Below the screen of a delivery robot, the front panel needs a hold, and a small camera must look out through it.

- Datum: on the ground under the robot's middle; x forward, y left, z up.
- Floor plate: top at z 215, M4 nuts at (198, ±45).
- Front panel: two bosses end at x 214, y ±76, z 284, and take 3.5 mm tapping screws. A driver reaches them only from behind, between aerials.
- Camera: its back sits at x 214, centred on y 0, z 268, with M3 threads at y ±14. Its USB-C plug leaves to the rear.
- Load: a knock of 50 N inward on the panel at z 284. The camera's view shouldn't shift by more than 0.5 mm.
- Dry, indoors.
- Quantity: 1,000 a year.

Bosses and camera share the plane x 214, and the floor's nuts lie behind it. One L-shaped sheet with a single bend joins them.

- **Material and process:** 2 mm DC01 steel, laser-cut, bent and zinc-plated. It bends easily, and the load is small.
- **Upright:** 168 mm wide and up to z 292, which leaves 8 mm of sheet beyond the panel's screws.
- **Stress:** 50 N acts 67 mm above the foot. That gives 50 × 67 / (168 × 2² / 6) = 30 MPa at the bend, against a yield of at least 140 MPa.
- **Movement:** 50 × 67³ / (3 × 210,000 × 112) = 0.2 mm for the upright alone. The foot gives a little too, so the camera's 0.5 mm is to be tested.
- **Foot:** turned to the rear, toward the nuts, with two 4.5 mm holes.
- **Holes:** 3.9 mm for the tapping screws and 3.4 mm for the camera's. An 18 mm hole behind the camera passes its plug.
- **Corners:** the upper ones have a 5 mm radius, because hands and cables pass them.

The part in build123d (millimetres):

```python
"""Chin bracket."""

from build123d import *

CLEAR = {3: 3.4, 4: 4.5, 5: 5.5, 6: 6.6, 10: 10.5}
EYE_Z = 268
SHEET_T = 2
FLOOR_TOP = 215
TAPPING_CLEAR = 3.9
COMPUTER_Y = 76
CHIN_X, CHIN_SCREWS, EYE_PITCH = 214, [(s * COMPUTER_Y, 284) for s in (1, -1)], 28  # a driver reaches the screws between each computer's aerials
CHIN_FEET = [(198, 45), (198, -45)]
X = Vector(1, 0, 0)
Z = Vector(0, 0, 1)
SIDES = (1, -1)


def level(z, tilt=0):
    """A plane at height z that rises toward the front."""
    return Plane((0, 0, z), X.rotate(Axis.Y, -tilt), Z.rotate(Axis.Y, -tilt))


def across(x):
    """The upright plane at x, drawn in (y, z)."""
    return Plane.YZ.offset(x)


def holes(plane, points, diameter, reach=6):
    """Drills the piece in hand at these points of a plane, as far as reach to both sides."""
    with Locations(*[plane.location * Pos(*p) for p in points]):
        Cylinder(diameter / 2, 2 * reach, mode=Mode.SUBTRACT)


def strip(plane, points, thickness, start, end):
    """Bent sheet: its centre line in a plane, from start to end along the plane's normal. The inside radius is one thickness."""
    line = [Vector(p) for p in points]
    normals = [Z.cross((b - a).normalized()) for a, b in zip(line, line[1:])]
    mitres = [(a + b) / (1 + a.dot(b)) * thickness / 2 for a, b in zip([normals[0], *normals], [*normals, normals[-1]])]
    right, left = ([p + m * side for p, m in zip(line, mitres)] for side in (-1, 1))
    with BuildPart() as sheet:
        with BuildSketch(plane.offset(start)) as section:
            Polygon(*right, *reversed(left), align=None)
            for k in range(1, len(line) - 1):
                inner, outer = (left, right) if normals[k - 1].cross(normals[k]).Z > 0 else (right, left)
                fillet(section.vertices().sort_by_distance(inner[k])[0], thickness)
                fillet(section.vertices().sort_by_distance(outer[k])[0], 2 * thickness)
        extrude(amount=end - start, dir=plane.z_dir)
    return sheet.part


x, foot, (half, top) = CHIN_X - SHEET_T / 2, FLOOR_TOP + SHEET_T / 2, (size + 8 for size in CHIN_SCREWS[0])
with BuildPart() as bracket:
    add(strip(Plane.XZ, [(CHIN_X - 24, foot), (x, foot), (x, top)], SHEET_T, -half, half))
    fillet(bracket.edges().filter_by(Axis.X).group_by(Axis.Z)[-1], 5)
    holes(level(FLOOR_TOP), CHIN_FEET, CLEAR[4])
    holes(across(x), CHIN_SCREWS, TAPPING_CLEAR)
    holes(across(x), [(s * EYE_PITCH / 2, EYE_Z) for s in SIDES], CLEAR[3])
    holes(across(x), [(0, EYE_Z)], 18)

result = bracket.part
```
